This pinion carries one wheel and drives another in a servo's gear train. It turns on a fixed, ground pin of 2.02 mm between two flat walls 5.4 mm apart. Heights count from the lower wall.

- Driven wheel: 38 teeth, module 0.4, 20°, profile shift −0.35, from 0.35 to 2.55 mm, its axis 10.0 mm away.
- Carried wheel: steel, 1.4 mm thick with a 4 mm bore, from 3.65 to 5.05 mm. It must not slip.

Torque is 0.46 N m at stall, speed up to 460 rpm. The gear must run free between the walls with small thrust faces. Greased, in a closed case. We need 3,000 a year.

With 10 mm between axes, the mating wheel leaves 2 × 10 / 0.4 − 38 = 12 teeth. So few would be undercut, and a shift of +0.35 prevents it. The force is 0.46 N m / 2.4 mm = 190 N on small teeth, which calls for case-hardened 16MnCr5, hobbed and then ground.

The teeth run 3.3 mm, from the driven wheel's lower face up to the carried wheel, and so form the shoulder that this wheel is pressed against. Its seat is 4.02 mm, 0.02 mm over the wheel's bore. That lies just under the 4.08 mm root circle, so the hob can run out over it.

A plain hub of 3.9 mm stands out 0.25 mm at each end as thrust face. The whole is 5.2 mm long and floats 0.1 mm at each wall. The 2.05 mm bore gives 0.03 mm of play on the pin and leaves 1 mm of steel under the teeth. The pressed wheel squeezes the bore by about 0.01 mm, so 0.02 mm of play is left there, and the gear still runs free. Both mouths are countersunk.

CAD program (CadQuery, mm):

```python
"""Third pinion. z = 0 is the lower end of its teeth, 0.35 mm above the lower wall; the constants below count in the servo's heights, where that wall is SEAM."""

import math
import cadquery as cq

SEAM = 8.5
PINION_TEETH, SHIFT = 12, 0.35
BACKLASH = 0.006  # off each gear; with the play on the pins it makes 0.3 degree at the horn
THIRD = 0.4


def step(start, length, angle):
    return (start[0] + length * math.cos(math.radians(angle)), start[1] + length * math.sin(math.radians(angle)))


PIN_D = 2
PIN_MOUTH = 0.15
REAMED_BORE = PIN_D + 0.05  # of the first three gears
GEAR_PRESS = 0.005
FIRST_FACE = 1.1
FINE_FACE = 1.2
THIRD_FACE = 1.4
THIRD_BORE = 4
HUB, END_FLOAT, WHEEL_GAP = 0.25, 0.1, 0.5  # each gear floats between its plain hubs, and wheels that overlap stay 0.3 apart
WHEEL_1_Z = WHEEL_4_Z = SEAM + END_FLOAT + HUB
WHEEL_2_Z = WHEEL_1_Z + FIRST_FACE + WHEEL_GAP
WHEEL_3_Z = WHEEL_2_Z + FINE_FACE + WHEEL_GAP
HIGH_CEILING = WHEEL_3_Z + THIRD_FACE + HUB + END_FLOAT


def tip_radius(module, teeth, shift):
    return module * (teeth / 2 + 1 + shift)


def gear_outline(module, teeth, shift):
    """Involute teeth, 20 degrees, the first on +x."""
    pressure = math.radians(20)
    base, tip = module * teeth / 2 * math.cos(pressure), tip_radius(module, teeth, shift)
    root = tip - 2.25 * module
    low, foot = max(base, root + 0.2 * module), math.degrees(0.08 * module / root)  # the tooth widens under its flank
    middle = (low + tip) / 2

    def flank(r):
        roll = math.acos(min(base / r, 1))
        return math.degrees((math.pi / 2 + 2 * shift * math.tan(pressure) - BACKLASH / module) / teeth + math.tan(pressure) - pressure - math.tan(roll) + roll)

    def point(r, angle):
        return step((0, 0), r, angle)

    outline = cq.Workplane("XY").moveTo(*point(root, -flank(low) - foot))
    for k in range(teeth):
        mid = k * 360 / teeth
        if k:
            outline = outline.lineTo(*point(root, mid - flank(low) - foot))
        outline = (
            outline.lineTo(*point(low, mid - flank(low)))
            .threePointArc(point(middle, mid - flank(middle)), point(tip, mid - flank(tip)))
            .lineTo(*point(tip, mid + flank(tip)))
            .threePointArc(point(middle, mid + flank(middle)), point(low, mid + flank(low)))
            .lineTo(*point(root, mid + flank(low) + foot))
        )
    return outline.close()


def pinion_sizes(module, seat, bore, wheel_z, held, teeth_end, span):
    """From where its wheel lies, where its teeth end and the floor and ceiling that it floats between."""
    upright = teeth_end < wheel_z
    below, above = min(wheel_z, teeth_end) - span[0] - END_FLOAT, span[1] - END_FLOAT - max(wheel_z + held, teeth_end)
    return {"module": module, "seat": seat, "bore": bore, "held": held, "face": wheel_z - teeth_end if upright else teeth_end - wheel_z - held,
            "tail": below if upright else above, "nose": above if upright else below}


THIRD_PINION = pinion_sizes(THIRD, THIRD_BORE, REAMED_BORE, WHEEL_3_Z, THIRD_FACE, WHEEL_4_Z, (SEAM, HIGH_CEILING))


def pinion(module, seat, bore, held, face, tail, nose):
    """Teeth from z = 0, above them the seat that its wheel is pressed on, and at each end a plain hub as thrust face."""
    tight, hub, top = seat * (1 + GEAR_PRESS) / 2, seat / 2 - 0.05, face + held + nose
    return (
        cq.Workplane("XZ")
        .polyline([(0, -tail), (hub, -tail), (hub, face), (tight, face), (tight, face + held), (hub, face + held + 0.1), (hub, top - 0.1), (hub - 0.1, top), (0, top)])
        .close()
        .revolve(360, (0, 0, 0), (0, 1, 0))
        .union(gear_outline(module, PINION_TEETH, SHIFT).extrude(face))
        .faces(">Z")
        .workplane(origin=(0, 0, top))
        .hole(bore)
        .faces("<Z or >Z")
        .edges(cq.selectors.RadiusNthSelector(0))
        .chamfer(PIN_MOUTH)
    )


result = pinion(**THIRD_PINION)
```
